- Joins a tiller's arm to its gear head, and centres the two.
- Datum: the joint face, axis along the arm.
- Arm: square tube, 55 mm outside and 50 mm inside, ending 8 mm behind the face.
- Gear head: flange 122 mm across with a 47 mm bore. It has 9 mm holes for M8 on a 92 mm circle at 45 degrees, and 6.6 mm holes for M6 at 24 mm each side of centre, 48 mm up.
- A drive shaft joint of 32 mm diameter turns inside. It hangs loose until the gear head's shaft slides into it from the front.
- Load: a stone at the tines gives 500 N m of sideways bending.
- Soil, water, rough use.
- 300 a year.

Centring comes first, so the part is turned: face, spigot and bore share one axis. S235 is enough and welds well to the tube.

The disc is 122 mm across and 8 mm thick, to match the gear head. A spigot 46.92 mm in diameter and 3 mm high enters the 47 mm bore. At the back a 49.4 mm hub reaches 14 mm into the square tube, and holds the disc central for welding.

The bore is 34 mm, just 1 mm clear of the joint all round. It therefore holds the loose joint up where the incoming shaft can find it. Its rear end opens in a 10 mm cone, to let the joint in.

If the M8 pairs, 65 mm apart, took the bending alone, each bolt would see 500 / 0.065 / 2 = 3.8 kN. The holes are drilled in a jig. There are six, to match the gear head: four for M8 and two for M6. Two more M6 holes on the centreline, 50 mm each side of the axis, would meet no holes in the gear head, take no bolt and only cost drilling.

The part in CadQuery (millimetres):

```python
"""Arm flange. The joint's face lies on z = 0. The spigot centres the gear head, and the bore holds the drive shaft's yoke up for the pinion to enter."""

import math
import cadquery as cq

CLEAR = {3: 3.4, 4: 4.5, 5: 5.5, 6: 6.6, 8: 9, 10: 11}  # clearance holes
LEAD_IN = 0.5
SIDES = (-1, 1)
B6204 = (20, 47, 14)
ARM_W = 55
ARM_WALL = 2.5
FLANGE_D = 122
FLANGE_T = 8
FLANGE_PCD = 92
FLANGE_TOP_BOLTS, FLANGE_HUB, FLANGE_SPIGOT = (24, 48), 14, 3
JOINT_D = 32


def polar(radius, angle, about=(0, 0)):
    return about[0] + radius * math.cos(math.radians(angle)), about[1] + radius * math.sin(math.radians(angle))


def square(circle):
    """Four holes on a bolt circle, at 45 degrees."""
    return [polar(circle / 2, 45 + 90 * k) for k in range(4)]


FLANGE_M8 = square(FLANGE_PCD)
FLANGE_M6 = [(i * FLANGE_TOP_BOLTS[0], FLANGE_TOP_BOLTS[1]) for i in SIDES]

r, hub, back = FLANGE_D / 2, ARM_W / 2 - ARM_WALL - 0.3, -FLANGE_T - FLANGE_HUB
bore, spigot, c = JOINT_D / 2 + 1, B6204[1] / 2 - 0.04, LEAD_IN
flange = (
    cq.Workplane("XZ")
    .polyline([(hub - 2, back), (hub - 1, back), (hub, back + 1), (hub, -FLANGE_T), (r, -FLANGE_T), (r, -1), (r - 1, 0), (spigot, 0), (spigot, FLANGE_SPIGOT - c),
               (spigot - c, FLANGE_SPIGOT), (bore, FLANGE_SPIGOT), (bore, back + 10)])
    .close()
    .revolve(360, (0, 0, 0), (0, 1, 0))
    .copyWorkplane(cq.Workplane("XY"))
    .pushPoints(FLANGE_M8)
    .hole(CLEAR[8], FLANGE_T)
    .pushPoints(FLANGE_M6)
    .hole(CLEAR[6], FLANGE_T)
)

result = flange
```
